In an underwater gripper, a gearmotor turns this screw and a bronze nut on it pulls the jaws shut. Measure from the front face of a fixed wall, 8 mm thick, with an 8 mm bush through it. A thrust bearing, 8 x 16 x 5 mm, lies against each face, the front one in a pocket 16.4 mm across and 8.5 mm deep. Behind the rear bearing come a 1.6 mm washer and an M8 x 1 nut, 6.8 mm thick. The bronze nut is Tr8 x 1.5 and 12 mm long. Its front end moves between 29.9 and 21.5 mm ahead of the datum. The motor's coupling has a slot 4.06 mm wide, from 23 to 28 mm behind the datum. Thrust reaches 2.4 kN and torque 2.2 N m, in dry, greased running. Each year takes 1,000.

The screw must pass thrust to the wall both ways and only torque to the motor. One turned piece does it: thread, collar, journal, lock-nut thread and tang. I use 303 stainless because it turns and threads cleanly.

The collar, 15 x 2.5 mm, bears on the front bearing and fits inside its pocket. The lock nut draws the rear bearing up, so end play is set in one place. The Tr8 thread is 21 mm long, enough to keep the nut engaged over nearly all its length at both ends of travel.

A relief 6 mm across lets the threading tool run out before the collar, and it is the weakest section that carries the thrust. There 2,400 N gives 85 MPa and 2.2 N m gives 52 MPa of shear, together about 125 MPa, safely within 303's yield.

The tang is 4 mm thick and 5 mm long, milled on a 6.6 mm round. It ends 0.5 mm short of the slot's far limit, so it can float and never pushes on the motor.

The model, in FreeCAD:

```python
"""Lead screw, built from its tip at z = 0, which lies 31 mm ahead of the wall's front face; z runs rearward. The _Y stations run rearward too, with that face at 157.5."""

import FreeCAD as App
import Part
from FreeCAD import Vector

LEAD_IN = 0.3
SCREW_D = 8  # Tr8 x 1.5 to ISO 2904
SCREW_Y = 126.5  # its tip
SCREW_RELIEF = (6, 2.5)
COLLAR = (15, 2.5)
JOURNAL_D = 7.98
THRUST = (8, 16, 5)  # F8-16M
SCREW_BUSH = (10, 8)
SHOULDER_Y = 157.5  # front face of the wall between the thrust bearings
LOCK_WASHER_Y = SHOULDER_Y + SCREW_BUSH[1] + THRUST[2]
COLLAR_Y = SHOULDER_Y - THRUST[2] - COLLAR[1]
TANG_Y = 180
TANG = (6.6, 4, 5)  # diameter, thickness, length


def half_section(points):
    """The face of a turned piece, from its (radius, z) corners."""
    # drawn on the YZ plane, so the seam falls where the tang's flats are cut
    corners = [Vector(0, r, z) for r, z in points]
    return Part.Face(Part.makePolygon(corners + corners[:1]))


def pin_outline(d, start, end, edge=LEAD_IN):
    """A plain round with both ends chamfered."""
    return [(d / 2 - edge, start), (d / 2, start + edge), (d / 2, end - edge), (d / 2 - edge, end)]


def lead_screw_front():
    """From the tip to the collar, without the relief."""
    collar = COLLAR_Y - SCREW_Y
    return [*pin_outline(SCREW_D, 0, collar, (SCREW_D - SCREW_RELIEF[0]) / 2)[:2], (SCREW_D / 2, collar), (COLLAR[0] / 2, collar)]


def lead_screw_rear():
    """From the collar to the tang: journal, M8 x 1 and the tang's round."""
    face, thread, tang = COLLAR_Y + COLLAR[1] - SCREW_Y, LOCK_WASHER_Y - SCREW_Y, TANG_Y - SCREW_Y
    return [(COLLAR[0] / 2, face), (JOURNAL_D / 2, face), (JOURNAL_D / 2, thread), (JOURNAL_D / 2, tang - (JOURNAL_D - TANG[0]) / 2), (TANG[0] / 2, tang), *pin_outline(TANG[0], tang, tang + TANG[2])[2:]]


tang = TANG_Y - SCREW_Y
section = half_section([(0, 0), *lead_screw_front(), *lead_screw_rear(), (0, tang + TANG[2])])
screw = section.revolve(Vector(0, 0, 0), Vector(0, 0, 1), 360)

relief_start = Vector(0, 0, COLLAR_Y - SCREW_Y - SCREW_RELIEF[1])
relief = Part.makeCylinder(COLLAR[0] / 2, SCREW_RELIEF[1], relief_start)
relief = relief.cut(Part.makeCylinder(SCREW_RELIEF[0] / 2, SCREW_RELIEF[1], relief_start))
screw = screw.cut(relief)

for y in (TANG[1], -TANG[1]):
    corner = Vector(-SCREW_D / 2, y - TANG[1] / 2, tang)
    screw = screw.cut(Part.makeBox(SCREW_D, TANG[1], TANG[2], corner))

result = screw.removeSplitter()
Part.show(result)
```
